This piece couples a spring foot to the leg above it. Datum: top face of the keel on the bolt's axis; heights up from it, in mm. Above, it must offer the trade's pyramid: a dome of radius 25 centred at -8, and a four-sided boss, 17 wide at its top at height 26, with flanks undercut 14°. The receiver's 43 end face stands at 6.5 and must tilt 7° any way without touching. Four M8 screws press square on the flanks at height 21, with about 9 kN each. Below, the keel is 45 wide, with a 17.15 bore 9 deep, an M12 bolt that reaches up to height 3.5, and a 4 dowel 16 toward the toe, standing 6 proud. A step brings 1,230 N and 139 N m, the proof load 233 N m. Sweat and rain reach it. 150 a year, and mass counts.

The undercut makes the boss narrowest just where it bends. A 3.2 mm root radius leaves a neck 12.6 mm square. If that took the whole moment, a step would give 139,000 / 333 mm³ = 417 MPa and the proof load 700 MPa. Hardened 420 stainless yields at 850 or more and, kept clean, stands the sweat.

Dome, base, pilot and thread are round about one axis, so the piece is turned; flanks and base flats are milled before hardening. The 3.5 mm base is 50 mm across, cut to 45 to end flush with the keel, and leaves 3 mm under the receiver for tilt.

The 17 mm pilot takes the M12 thread, tapped 14.7 mm deep, so the bolt has 12 mm of engagement without adding height.

Steel is heavy, so two round-bottomed grooves, 8 mm wide, hollow the dome from below. They run 290° round and stop short of the dowel's hole.

The part in FreeCAD (millimetres):

```python
"""Foot pyramid. Hardened stainless. The origin is the dome's centre, 8 below the keel's top face; z runs up and the toe lies toward -X."""

import math
import FreeCAD as App
import Part
from FreeCAD import Vector

DOME_R = 25
DOME_SUNK = 14.5  # the centre lies this far outside the receiver's face
BOSS_FOOT, BOSS_TOP, BOSS_ROOT = 21.5, 34, 3.2
BOSS_W = 17
BOSS_D, BOSS_CHAMFER, BOSS_BLEND = 21, 2.5, 2  # turned blank, which rounds the corners
FLANK = 14
SET_SIDES = {"rear": 0, "inner": 90, "front": 180, "outer": 270}
ARM_TOP = -6.5
BASE_D, BASE_T, BASE_EDGE = 50, 3.5, 1.5
BASE_Z = DOME_SUNK + ARM_TOP
PILOT_D = 17
PILOT_L = 8.5
BOLT_D = 12
BOLT_PITCH = 1.75
BOLT_DEPTH = 14.7
DOWEL_X = -16
DOWEL_SUNK = 6
DOWEL_HOLE = 4.1
HOLLOWING, HOLLOWING_W, HOLLOWING_ARC = [(17, 5.5), (14.2, 9)], 8, 290  # grooves (radius, depth) under the dome lighten it
KEEL_W = 45
THROUGH = 200
LEAD_IN = 0.5
RUN_OUT = 1.6  # pitches of plain hole under a blind thread
ORIGIN, Z = Vector(0, 0, 0), Vector(0, 0, 1)


def tan(degrees):
    return math.tan(math.radians(degrees))


def tap_drill(d, pitch):
    return math.ceil(round(10 * (d - pitch), 6)) / 10


def dome_r(z):
    """Radius of the dome at z above its centre."""
    return math.sqrt(DOME_R**2 - z**2)


def rounded_line(corners):
    """Edges in the XZ plane through corners (x, z) or (x, z, radius)."""
    points = [Vector(c[0], 0, c[1]) for c in corners]
    edges = []
    start = points[0]
    for i in range(1, len(points) - 1):
        corner = points[i]
        radius = corners[i][2] if len(corners[i]) > 2 else 0
        if radius:
            a = (points[i - 1] - corner).normalize()
            b = (points[i + 1] - corner).normalize()
            half = a.getAngle(b) / 2
            p = corner + a * (radius / math.tan(half))
            q = corner + b * (radius / math.tan(half))
            middle = corner + (a + b).normalize() * (radius / math.sin(half) - radius)
            edges.append(Part.LineSegment(start, p).toShape())
            edges.append(Part.Arc(p, middle, q).toShape())
            start = q
        else:
            edges.append(Part.LineSegment(start, corner).toShape())
            start = corner
    edges.append(Part.LineSegment(start, points[-1]).toShape())
    return edges


def outline(corners):
    """A flat face in the XZ plane through corners (x, z) or (x, z, radius)."""
    return Part.Face(Part.Wire(rounded_line([*corners, corners[0]])))


def turned(section):
    """A round piece from its half section in XZ, with the seam toward Y, where the flats and flanks are cut."""
    return section.rotated(ORIGIN, Z, 90).revolve(ORIGIN, Z, 360)


def blind_thread(d, pitch, depth):
    """A tapped hole from z = 0 up, with the drilled run-out beyond it."""
    thread = Part.makeCylinder(d / 2, depth)
    drill = Part.makeCylinder(tap_drill(d, pitch) / 2, depth + RUN_OUT * pitch)
    return thread.fuse(drill).removeSplitter()


def boss_blank():
    """Corners (r, z, radius) of the turned boss, from its top to the edge of the dome."""
    r = BOSS_D / 2
    return [(r - BOSS_CHAMFER, BOSS_TOP, 0), (r, BOSS_TOP - BOSS_CHAMFER, 0), (r, BOSS_FOOT, BOSS_BLEND), (dome_r(BOSS_FOOT), BOSS_FOOT, 0)]


def flank_corners():
    """Corners (x, z, radius) of one undercut flank, from beyond the boss's top round its root and out over the dome."""
    return [*[(BOSS_W / 2 + (z - BOSS_TOP) * tan(FLANK), z, radius) for z, radius in ((BOSS_TOP + 1, 0), (BOSS_FOOT, BOSS_ROOT))], (BOSS_D, BOSS_FOOT, 0)]


def pyramid_head(base_z):
    """Dome and four-sided boss, from base_z up."""
    boss = [(dome_r(base_z), base_z, 0), (0, base_z, 0), (0, BOSS_TOP, 0), *boss_blank()]
    middle = (base_z + BOSS_FOOT) / 2
    dome = Part.Arc(
        Vector(dome_r(BOSS_FOOT), 0, BOSS_FOOT),
        Vector(dome_r(middle), 0, middle),
        Vector(dome_r(base_z), 0, base_z),
    ).toShape()
    head = turned(Part.Face(Part.Wire([*rounded_line(boss), dome])))
    flank = outline([*flank_corners(), (BOSS_D, BOSS_TOP + 1)])
    flank = flank.translated(Vector(0, -BOSS_D, 0)).extrude(Vector(0, 2 * BOSS_D, 0))
    for turn in SET_SIDES.values():
        head = head.cut(flank.rotated(ORIGIN, Z, turn))
    return head.removeSplitter()


top, tip = BASE_Z + BASE_T, BASE_Z - PILOT_L
base = [(0, tip), (PILOT_D / 2 - LEAD_IN, tip), (PILOT_D / 2, tip + LEAD_IN), (PILOT_D / 2, BASE_Z), (BASE_D / 2, BASE_Z), (BASE_D / 2, top, BASE_EDGE), (0, top)]
pyramid = pyramid_head(top).fuse(turned(outline(base))).removeSplitter()
keel = Part.makeBox(THROUGH, KEEL_W, THROUGH, Vector(-THROUGH / 2, -KEEL_W / 2, -THROUGH / 2))
pyramid = pyramid.common(keel)  # flats, flush with the keel
pyramid = pyramid.cut(blind_thread(BOLT_D, BOLT_PITCH, BOLT_DEPTH).translated(Vector(0, 0, tip)))
pyramid = pyramid.cut(Part.makeCylinder(DOWEL_HOLE / 2, DOWEL_SUNK + 0.5, Vector(DOWEL_X, 0, BASE_Z)))

for r, depth in HOLLOWING:  # round-bottomed, and stopping short of the dowel
    half = HOLLOWING_W / 2
    ball = BASE_Z + depth - half
    inner, outer = Vector(r - half, 0, ball), Vector(r + half, 0, ball)
    sides = Part.makePolygon([outer, Vector(r + half, 0, tip), Vector(r - half, 0, tip), inner])
    bottom = Part.Arc(inner, Vector(r, 0, ball + half), outer).toShape()
    groove = Part.Face(Part.Wire([*sides.Edges, bottom]))
    groove = groove.rotated(ORIGIN, Z, -HOLLOWING_ARC / 2).revolve(ORIGIN, Z, HOLLOWING_ARC)
    pyramid = pyramid.cut(groove)
    round_end = Part.makeSphere(half, Vector(r, 0, ball))
    straight_end = Part.makeCylinder(half, depth, Vector(r, 0, ball - depth))
    for end in (round_end, straight_end):
        for turn in (-HOLLOWING_ARC / 2, HOLLOWING_ARC / 2):
            pyramid = pyramid.cut(end.rotated(ORIGIN, Z, turn))

result = pyramid.removeSplitter()
Part.show(result)
```
